- The engine-side wall of a diesel tank on a machine that works on slopes of 40°, nose up or nose down.
- Datum: the middle of the tank's length, on its floor.
- Tank body: a folded steel band, open at the bottom, 570 long and 485 high outside, with 7 mm outer radii at its two top corners. The wall closes its side. The tank is 114 mm wide inside.
- Two threaded bosses, feed and return, go into this wall. Each has a 30 mm spigot and a 44 mm collar.
- Load: fuel to the brim, with 4 g jolts.
- The fuel must stay usable on the slope, and dirt must settle below the feed.
- 40 a year.

The outline follows the band, with two rounded corners above and two square ones on the floor. What's left to choose is the sheet and where the fuel leaves.

I put the feed in the middle of the length, 32 mm above the floor. On a 40° slope about 5 L then stay out of reach, whichever end is up. A feed at one end would strand about 17 L when that end is uphill. The 32 mm also leave room for water and dirt to settle.

The return sits 70 mm beside it at the same height, so 26 mm remain between the collars for welding and a spanner. Both holes are 30.3 mm, a close fit that centres the bosses.

The wall is laser-cut from 3 mm S235, which welds tight to the band, and stays flat, without beads or flanges.

CAD program (CadQuery, mm):

```python
"""Tank inner wall.

y = 0 is the middle of the tank's length. z = 0 is the underside of the 6 mm floor plate, so the tank's floor lies at z = 6.
"""

import cadquery as cq

BEND_R = {1: 2, 2: 3, 3: 4, 6: 14, 8: 18, 10: 24}  # inside radius for each thickness
SHEET = 3
LIGHT = 6
TANK_L = 570
TANK_H = 485
FUEL_PORTS = [(0, 38), (-70, 38)]

wall = (
    cq.Workplane("YZ", origin=(0, 0, LIGHT + TANK_H / 2))
    .rect(TANK_L, TANK_H)
    .extrude(SHEET)
    .edges("|X and >Z")
    .fillet(BEND_R[SHEET] + SHEET)
)
holes = cq.Workplane("YZ").pushPoints(FUEL_PORTS).circle(30.3 / 2).extrude(SHEET)

result = wall.cut(holes)
```
